Design one pin for both joints of an oven door's hinge: the door's pivot, and the joint between its arm and its link. In each, two steel plates 5 mm thick lie side by side with 0.5 mm between them, and should keep another 0.5 mm of end play. Their holes are 8.4 mm.

The door swings 90 degrees by hand. If somebody stands on the open door, the pin takes 6.2 kN once, across the gap between the plates. It may then bend slightly but must not break.

On the inner side another plate's edge passes 9 mm from the pin's axis, so whatever holds the pin there must be smaller than that. The pins go in from the outer side and must come out again for repair. It is warm there, and cooking vapour gets in. Each range has four, which makes 12,000 a year.

At 12,000 a year this is a bar-lathe part, so it is free-cutting steel 11SMnPb30, zinc-plated against the vapour.

The shank is 8 mm, with 0.4 mm of play in the holes. Under 6.2 kN the shear is 6,200 / 50 = 124 MPa. The plates' middles are 5.5 mm apart, so the pin also bends: 6,200 x 2.75 / 50 = about 340 MPa. That is near yield, and a slight set after such a load is accepted.

A 12 mm head, 2 mm thick, stops it on the outer side. On the inner side a bought 6 mm retaining ring snaps into a groove 0.8 mm wide. The ring is 12 mm across and clears the passing plate. From head to groove is 11 mm: two plates, the gap and the end play. The groove lies beyond both plates, so the load never crosses its 6 mm core. A 0.4 mm chamfer leads the pin in.

The part in CadQuery (millimetres):

```python
"""Hinge pin."""

import cadquery as cq

PLATE = 5
PLAY = 0.5
PIN_D = 8
PIN_HEAD = 12
PIN_GRIP = 2 * PLATE + 2 * PLAY
CLIP_D = 6

head = cq.Workplane("XY").circle(PIN_HEAD / 2).extrude(2)
shank = cq.Workplane("XY").circle(PIN_D / 2).extrude(-PIN_GRIP - 2.5)
groove = (
    cq.Workplane("XY", origin=(0, 0, -PIN_GRIP))
    .circle(PIN_D)
    .circle(CLIP_D / 2)
    .extrude(-0.8)
)

pin = head.union(shank).cut(groove).faces("<Z").edges().chamfer(0.4)

result = pin
```
